A track wheel of a pool robot turns on a fixed plastic bushing and must not slide off its end. You design the piece that keeps it there.

Datum: the bushing's outer end face; depths run inward.
- Bushing end: 24.5 mm outside, 19.7 mm inside.
- Inside it, from 3 mm deep, two opposite pairs of lugs leave gaps of 3.2 mm, from a radius of 6.5 mm out to the bushing's wall at 9.9 mm.
- Stub in the middle: 8 mm across, its end 0.3 mm deep, cored for a 4.2 mm thread-forming screw. Its fins start 6 mm deep.
- Wheel hub: ends 0.2 mm deep, 24.7 mm inside, 30.6 mm outside, turning at 23 rpm in both directions.
- Sideways push from the wheel: 30 N.
- The wheel's friction must never unscrew anything.
- Sandy, chlorinated water, no grease.

Four per robot, 80,000 a year.

Since the hub rubs on this piece in both directions, the risk is that it turns and takes the screw with it. So it is a disc with two keys. They are 2.6 mm wide, reach 5 mm deep and stand in the 3.2 mm gaps between the bushing's lugs, 1 mm short of the stub's fins. Friction then ends in the bushing and not in the screw.

The disc is 30 mm across and 3 mm thick. It overlaps the hub by about 2.6 mm all round, and 30 N on that ring is some 0.13 MPa. The screw passes a 4.6 mm hole and clamps the disc on the bushing's end; the stub lies 0.3 mm deeper, so it can't hold the disc off. The hub keeps its 0.2 mm of play.

HDPE slides on the hub without grease and doesn't mind pool water. It is injection moulded, parted at the keyed face.

The model, in CadQuery:

```python
"""Axle disc. The bushing's end face is z = 0 and z points outward, so the keys' depths are negative."""

import cadquery as cq

DRAFT = 1.0
CLEAR = {2.2: 2.5, 2.9: 3.3, 3.5: 3.9, 4.2: 4.6}
JOURNAL = 25
DISC_T = 3

disc = cq.Workplane("XY").circle((JOURNAL + 5) / 2).extrude(DISC_T, taper=DRAFT)

keys = (
    cq.Workplane("XY", origin=(0, 0, 0.5))
    .pushPoints([(7.5, 0), (-7.5, 0)])
    .rect(4, 2.6)
    .extrude(-5.5, taper=DRAFT)
)

result = disc.union(keys).faces(">Z").workplane(origin=(0, 0, DISC_T)).hole(CLEAR[4.2])
```
